Between charges, the socket of a pool cleaner must be closed against 2.5 m of water by a cap that wet fingers can turn, and through which the owner can see whether the contacts are dry. From the socket's shoulder, its M24 x 1.5 outside thread runs from 1.4 to 10.6 mm, and its rim, 21.5 mm across, ends at 12.6. A silicone ring, 22.5 x 16 and 2 thick, goes between rim and cap and wants a fifth of squeeze. A tether lies on the shoulder, 1 mm thick; its other end, an eye with a 5.3 mm hole, must stay on the cap while it turns. The shop has lathes, but its moulds have no unscrewing cores. Make 30,000 a year.

To see through it and still drop it on tiles, I choose clear polycarbonate. It is moulded with a plain 22.5 mm bore, and the thread is then cut on a lathe, because the mould cannot unscrew.

The thread stops 10.5 mm in, and the bore goes on to 13. The plain part holds the silicone ring, which the socket's rim presses from 2 to 1.6 mm when the cap sits just above the tether.

Thirty ribs round the outside, 31 mm across, give wet fingers a grip. The crown is 2.4 mm thick. On it stands a stud with a neck 5 mm wide and 1.5 high under a 7 mm head. The tether's eye is stretched over the head and then turns freely on the neck. The stud is hollow for part of its height, to avoid a thick lump in the middle of the crown.

The part in build123d (millimetres):

```python
"""Charging cap. z = 0 is its open end, which sits 1.2 above the socket's shoulder; the crown is up."""

import math
from build123d import *

DRAFT = 1
CAP_D = 31
CAP_H = 15.4
FLUTES = 30
THREAD_D = 24
THREAD_L = 10.5
CAP_BORE = 22.5
CAP_DEPTH = 13
STUD_D = 5
STUD_NECK = 1.5


def tan(degrees):
    return math.tan(math.radians(degrees))


def oblong(w, l, r=0, at=(0, 0)):
    return [(at[0] + i * w / 2, at[1] + k * l / 2, r) for i, k in ((1, -1), (1, 1), (-1, 1), (-1, -1))]


def runs(corners, grow=0, z=0):
    """The straights (two points) and arcs (three) through corners (x, y, radius), anticlockwise, grown outward."""
    points, bends = [Vector(c[0], c[1], z) for c in corners], []
    for k, corner in enumerate(corners):
        a, b = (points[k] - points[k - 1]).normalized(), (points[(k + 1) % len(points)] - points[k]).normalized()
        turn = math.atan2(a.cross(b).Z, a.dot(b))
        out = Vector(a.Y + b.Y, -a.X - b.X).normalized()
        tip, r = points[k] + out * (grow / math.cos(turn / 2)), corner[2] if len(corner) > 2 else 0
        r = r and math.copysign(r, turn) + grow
        lead = r * math.tan(turn / 2)
        bends.append((tip - a * lead, tip - out * (r / math.cos(turn / 2) - r), tip + b * lead) if r else (tip,))
    return [run for bend, after in zip(bends, bends[1:] + bends[:1]) for run in (bend, (bend[-1], after[0])) if len(run) > 1]


def outline(corners, grow=0, z=0):
    return Wire([Edge.make_line(*run) if len(run) == 2 else Edge.make_three_point_arc(*run) for run in runs(corners, grow, z)])


def prism(corners, z0, z1, draft=0, grow=0):
    """An outline at z0, drawn to z1 and narrowing that way by the draft; its faces are planes and cones."""
    ends = [(corners, grow, z0), (corners, grow - abs(z1 - z0) * tan(draft), z1)]
    faces = [Face(outline(*end)) for end in ends]
    if not draft:
        return Solid.extrude(faces[0], (0, 0, z1 - z0))
    for near, far in zip(*[runs(*end) for end in ends]):
        if len(near) == 2:
            faces.append(Face(Wire.make_polygon([*near, *far[::-1]])))
        else:
            arc = Edge.make_three_point_arc(*near)
            axis = Axis(arc.arc_center, (near[1] - near[0]).cross(near[2] - near[1]))
            faces.append(Face.revolve(Edge.make_line(near[0], far[0]), math.degrees(arc.length / arc.radius), axis))
    return Solid(Shell(faces))


def rod(start, end, d, draft=0):
    """A round of diameter d at its start that narrows toward its end by the draft."""
    way = Vector(end) - Vector(start)
    plane = Plane(start, z_dir=way)
    if not draft:
        return Solid.make_cylinder(d / 2, way.length, plane)
    return Solid.make_cone(d / 2, d / 2 - way.length * tan(draft), way.length, plane)


def post(at, z0, z1, d, draft=0):
    return rod((*at, z0), (*at, z1), d, draft)


def ringed(solid, count, start=0):
    return [solid.rotate(Axis.Z, start + 360 * k / count) for k in range(count)]


def cut(*solids):
    add(list(solids), mode=Mode.SUBTRACT)


threaded = True

bore = CAP_BORE / 2
with BuildPart() as cap:
    with BuildSketch(Plane.XZ):
        stud = [(STUD_D / 2, CAP_H), (STUD_D / 2, CAP_H + STUD_NECK), (STUD_D / 2 + 1, CAP_H + STUD_NECK), (STUD_D / 2 - 0.2, CAP_H + 3), (0, CAP_H + 3)]
        Polygon((bore, 0), (CAP_D / 2 - 0.9, 0), (CAP_D / 2 - 1.2, CAP_H - 1), (CAP_D / 2 - 2, CAP_H), *stud, (0, CAP_H + 1), (1.2, CAP_H + 1), (1.3, CAP_DEPTH), (bore - 0.13, CAP_DEPTH), align=None)
    revolve()
    add(ringed(prism(oblong(2, 1.7, at=(CAP_D / 2 - 1, 0)), 0, CAP_H - 1.2, DRAFT), FLUTES))
    if threaded:  # M24 x 1.5, cut after moulding and so ending short of the crown
        cut(post((0, 0), 0, THREAD_L, THREAD_D))

result = cap.part
```
